- Raises a welding robot's seat above its travelling carriage.
- Datum: the robot's vertical axis and the carriage plate's top face.
- Below: the 19 mm carriage plate, with a 70 drain hole on the axis.
- Above: a seat plate 356 square, its underside 107 above the carriage plate. It has M16 threads through it on a 300 square, and 12 mm dowel holes through it at (108, 160) and (−108, −160). Four 6.6 holes on a 240 circle drain the robot's base into this piece.
- In front: a 120 square tube, carrying a 14 kg torch cleaner, joins this piece.
- Load: 1,500 N m tipping and 1,225 N m twisting, both reversing; robot about 170 kg.
- The seat must not flex between the bolts and this piece.
- 120 a year, indoors.

A short piece of square hollow section does this with one saw cut at each end: 280 x 280 x 10, S235, 107 long, welded to both plates.

Strength is not the issue. The section modulus is (280⁴ − 260⁴) / (6 × 280) = 939,000 mm³, so 1,500 N m gives 1.6 MPa. What matters is where the walls stand. A narrow column would leave the seat plate to bend between bolts and wall. At 280 the walls stand close to the bolt square, yet the outside stays 14 clear of the dowel holes and about 18 clear of the M16 threads. That leaves room for the weld.

The closed section also resists the twist. Its flat front lets the cleaner's tube be welded on with a square cut, and its open middle lets what drains from the robot's base fall through to the hole in the carriage plate.

The part in build123d (millimetres):

```python
"""Pedestal."""

import math
from functools import cache
from build123d import *

PLATE_19 = 19.05
BEAM_H = 250
BEAM_BOTTOM = 65
BEAM_TOP = BEAM_BOTTOM + BEAM_H
PAD_T = 20
RAIL_SHOULDER = 3
BLOCK_H = 45
RAIL_Z = BEAM_TOP + PAD_T - RAIL_SHOULDER
BASE_Z = 525
BLOCK_SEAT = (120, 2)  # length and depth, milled on the welded carriage
SADDLE_Z = RAIL_Z + BLOCK_H - BLOCK_SEAT[1]
SADDLE_TOP = SADDLE_Z + PLATE_19
PEDESTAL, PEDESTAL_WALL, PEDESTAL_R, PEDESTAL_TOP_T = 280, 10, 28, 24
ADD = Mode.ADD
CUT = Mode.SUBTRACT
PLANES = {"X": Plane.YZ, "Y": Plane.XZ, "Z": Plane.XY}


def spot(axis, level, u=0, v=0):
    """The point at that level along an axis; u and v are the two other coordinates, in their order."""
    return Vector(*{"X": (level, u, v), "Y": (u, level, v), "Z": (u, v, level)}[axis[-1]])


def across(axis, level):
    return Plane(spot(axis, level), x_dir=PLANES[axis[-1]].x_dir, z_dir=PLANES[axis[-1]].z_dir)


def oblong(u0, u1, v0, v1, r):
    return [(u0 + r, v0 + r, r), (u1 - r, v0 + r, r), (u1 - r, v1 - r, r), (u0 + r, v1 - r, r)]


def outline(circles, inset=0):
    """The wire stretched anticlockwise round circles (u, v, radius; negative for a hollow), drawn in by inset."""
    circles = [(Vector(u, v), r - inset) for u, v, r in circles]
    if len(circles) == 1:
        return Wire.make_circle(circles[0][1], Plane(circles[0][0]))
    pairs = list(zip(circles, circles[1:] + circles[:1]))
    ways = [math.atan2((b - a).Y, (b - a).X) + math.asin((p - q) / (b - a).length) for (a, p), (b, q) in pairs]
    rim = lambda c, r, way: c + Vector(math.sin(way), -math.cos(way)) * r
    edges = []
    for k, ((a, p), (b, q)) in enumerate(pairs):
        turn = (ways[k] - ways[k - 1]) % math.tau - (math.tau if p < 0 else 0)
        if p:
            edges.append(Edge.make_three_point_arc(rim(a, p, ways[k - 1]), rim(a, p, ways[k - 1] + turn / 2), rim(a, p, ways[k])))
        edges.append(Edge.make_line(rim(a, p, ways[k]), rim(b, q, ways[k])))
    return Wire(edges)


def prism(axis, circles, a, b, mode=ADD, inset=0):
    extrude(across(axis, a) * Face(outline(circles, inset)), amount=abs(b - a), dir=spot(axis, b - a).normalized(), mode=mode)


def box_tube(axis, w, h, wall, r, a, b):
    prism(axis, oblong(-w / 2, w / 2, -h / 2, h / 2, r), a, b)
    prism(axis, oblong(-w / 2, w / 2, -h / 2, h / 2, r), a, b, CUT, inset=wall)


PEDESTAL_H = BASE_Z - PEDESTAL_TOP_T - SADDLE_TOP


@cache
def make_pedestal():
    with BuildPart() as tube:
        box_tube("Z", PEDESTAL, PEDESTAL, PEDESTAL_WALL, PEDESTAL_R, 0, PEDESTAL_H)
    return tube.part


result = make_pedestal()
```
